First gear of a reduction drive, turned by a small motor through a coupling. All positions are in mm from the coupling end of the shaft.

1. The coupling hub has an 8 bore and covers 0 to 10. Its M4 set screw is at 5.
2. Two bronze bushes of 8 bore carry the shaft, from 13 to 18.2 and from 63.8 to 69. Nothing may stand beyond 69.
3. The mating wheel has 62 teeth of module 0.8, a 20° pressure angle and a profile shift of -0.3. It is 8 wide, from 54 to 62, on a centre distance of 29.6. The ratio is 62 : 12.
4. The speed is 2000 rpm in short runs, in both directions. The coupling slips at 1.1 N m.
5. The gears are greased and stand in a closed indoor housing.
6. 1,500 a year.

Twelve teeth follow from the ratio. At 20° so few would be undercut, so the profile is shifted by +0.3, which also matches the wheel's -0.3 and keeps the centre distance at 29.6 mm.

The root circle is then 8.08 mm across. Shaft and teeth can therefore be one piece: a 7.95 mm shaft runs just under the root, and the hob passes out at both ends without a relief groove. A separate pinion would have no wall left over an 8 mm shaft.

The teeth are 10 mm long, 1 mm past the wheel on each side, so a little end float costs no face width. They end 0.8 mm short of the far bush.

The shaft is turned from 42CrMo4 and hobbed. The teeth are nitrided and the journals ground, since both rub. Torsion is low: 16 x 1100 / (π x 7.95³) = 11 MPa. A 10 mm long flat at the tail takes the coupling's set screw.

The model, in build123d:

```python
"""Motor pinion. It runs in two bushes; a flexible slip coupling drives its tail, so the motor need not be in line with it.

z is measured from the wall behind the drive: the coupling end is at z = 133, the far end at z = 202."""

from collections import namedtuple
from math import acos, cos, degrees, radians, sin, tan
from build123d import *

def sizes(**named):
    """The sizes of one feature, by name."""
    return namedtuple("Sizes", named)(**named)


def polar(r, angle, about=(0, 0), aside=0):
    a = radians(angle)
    return about[0] + r * cos(a) - aside * sin(a), about[1] + r * sin(a) + aside * cos(a)


PLATE = 2.66
RUN = 0.05
LEAD = 0.5
DECKS = [240, 108]  # two heights from the wall, from which the shaft's ends follow
JOURNAL = 8
MECH_OUT, MECH_IN, MECH_INSET = 27, 15, 23
MECHS = [DECKS[0] - MECH_INSET, DECKS[1] + MECH_INSET]
MOTOR_PLATE_H = MECHS[1] - MECH_OUT - PLATE
FRONT_PARTITION_H = MECHS[0] - MECH_IN - PLATE
FAST = sizes(module=0.8, pinion=12, wheel=62, width=8, h=187)
SLOW = sizes(module=1, pinion=12, wheel=63, width=8, h=153)
FINAL = sizes(module=1.5, pinion=12, wheel=42, width=12, h=172)
STAGES = [FAST, SLOW, FINAL]
SHIFT = 0.3
BACKLASH = 0.05
MOTOR_FLAT = 3
COUPLING = sizes(d=20, length=36, hub=10)  # it slips at 1.1 N m, which keeps the motor's stall torque and momentum out of the gears
COUPLING_H = MOTOR_PLATE_H + PLATE + 3
PINION_H = COUPLING_H + COUPLING.length - COUPLING.hub
FLOOR = (Align.CENTER, Align.CENTER, Align.MIN)
SIDES = (1, -1)


def level(z, down=False):
    """A sketch plane at height z; one that looks down has its y reversed."""
    return Plane((0, 0, z), (1, 0, 0), (0, 0, -1 if down else 1))


def outline(points, mode=Mode.ADD):
    """A polygon, whichever way its corners run."""
    area = sum(a[0] * b[1] - b[0] * a[1] for a, b in zip(points, points[1:] + points[:1]))
    Polygon(*(points if area > 0 else points[::-1]), align=None, mode=mode)


def turned(start, *steps, lead=0, edges=0):
    """Round steps (diameter, end) along z, with a lead-in at both ends. With edges, shoulders are chamfered and low steps tapered."""
    points, z = [], start
    for d, end in steps:
        r, rise = d / 2, d / 2 - points[-1][0] if points else 0
        shoulder = abs(rise) > 3 * edges
        if edges and rise > 0:
            points += [(r - edges, z), (r, z + edges), (r, end)] if shoulder else [(r, z + 2 * rise), (r, end)]
        elif edges and rise < 0:
            points[-1:] = [(r - rise, z - edges), (r - rise - edges, z), (r, z), (r, end)] if shoulder else [(r - rise, z + 2 * rise), (r, z), (r, end)]
        else:
            points += [(r, z), (r, end)]
        z = end
    if lead:
        first, last = points[0][0], points[-1][0]
        points = [(first - lead, start), (first, start + lead), *points[1:-1], (last, z - lead), (last - lead, z)]
    with BuildSketch(Plane.XZ) as half:
        outline([(0, start), *points, (0, z)])
    revolve(half.sketch, Axis.Z)


def teeth(module, count, shift, z):
    """A spur gear's outline at height z, 20 degree involute, with a tooth on +x."""
    pitch = module * count / 2
    base, tip, root = pitch * cos(radians(20)), pitch + module * (1 + shift), pitch - module * (1.25 - shift)
    involute = lambda r: degrees(tan(acos(base / r)) - acos(base / r))
    half = 90 / count + degrees((shift * module * tan(radians(20)) - BACKLASH / 2) / pitch) + involute(pitch)
    foot = max(base, root)
    flank = [(r, half - involute(r)) for r in (foot + (tip - foot) * k / 4 for k in range(5))]
    sides = [[polar(r, side * angle) for r, angle in flank] for side in SIDES]
    with BuildSketch() as tooth:
        with BuildLine():
            for points in sides:
                Spline(*points)
            ThreePointArc(sides[0][-1], (tip, 0), sides[1][-1])
            Polyline(sides[0][0], polar(root - 1, flank[0][1]), polar(root - 1, -flank[0][1]), sides[1][0])
        make_face()
    with BuildSketch(level(z)) as gear:
        Circle(root)
        with PolarLocations(0, count):
            add(tooth.sketch)
    return gear.sketch


def pinion(stage):
    module, count, _, width, h = STAGES[stage]
    extrude(teeth(module, count, SHIFT, h - 1), width + 2)


with BuildPart() as part:
    turned(PINION_H, (JOURNAL - RUN, FRONT_PARTITION_H + PLATE), lead=LEAD)
    pinion(0)
    with Locations((MOTOR_FLAT + 1, 0, PINION_H)):
        Box(2, JOURNAL, COUPLING.hub, align=FLOOR, mode=Mode.SUBTRACT)

result = part.part
```
